Seven of these go into every motor's encoder socket, 280,000 a year. Each takes one signal or supply line from the cable plug through the socket's plastic floor to a thin wire inside.

Heights are from the socket's underside. The floor is 2 mm thick and is moulded round the pins. The plug's contacts take a blade of 0.8 x 0.4 mm that ends at 5.3 mm; the rim round the pins is at 6 mm. Pins in a row stand 2 mm apart, side by side across their width. Below the floor, a wire 0.6 mm over its insulation is soldered on, with 5 mm of free depth.

Current is 0.1 A at most, at 5 V. The signals are weak, the socket reaches about 110 °C, and the plug is pulled now and then.

The current is no problem: 0.1 A through 0.32 mm² is 0.3 A/mm². What counts is a contact that stays clean at small signals, and a pin that can't be pushed through its floor.

The pin is a flat blade, stamped across the strip from 0.4 mm phosphor bronze, then plated with 2 µm of nickel and gilded. Gold doesn't tarnish, and the nickel keeps the bronze's copper from creeping through it at 110 °C.

Between 0.5 and 1.5 mm height it widens from 0.8 to 1.2 mm. These shoulders lie wholly inside the 2 mm floor, so the plastic grips them from above and below. Between neighbours 0.8 mm of plastic remains.

Over the last 0.6 mm the blade narrows to half its width, to find the plug's contact. A plain tail reaches 2.5 mm below the floor, long enough to lay the stripped wire along it for soldering.

CAD program (build123d, mm):

```python
"""Signal pin."""

from build123d import *

BASE_T = 2
PIN_W = 0.8
PIN_T = 0.4
PIN_TOP = 5.3
PIN_TAIL = 2.5


def blade_outline(width, top, tail, anchor):
    """A flat contact along x with a pointed tip, and shoulders that anchor it in the socket's floor."""
    side = [(-tail, width / 2), (0.5, width / 2), (0.5, anchor / 2), (BASE_T - 0.5, anchor / 2), (BASE_T - 0.5, width / 2), (top - 0.6, width / 2), (top, width / 4)]
    return [(x, -y) for x, y in side] + side[::-1]


PIN_OUTLINE = blade_outline(PIN_W, PIN_TOP, PIN_TAIL, PIN_W + 0.4)

with BuildPart() as pin:
    with BuildSketch():
        Polygon(*PIN_OUTLINE, align=None)
    extrude(amount=PIN_T)

result = pin.part
```
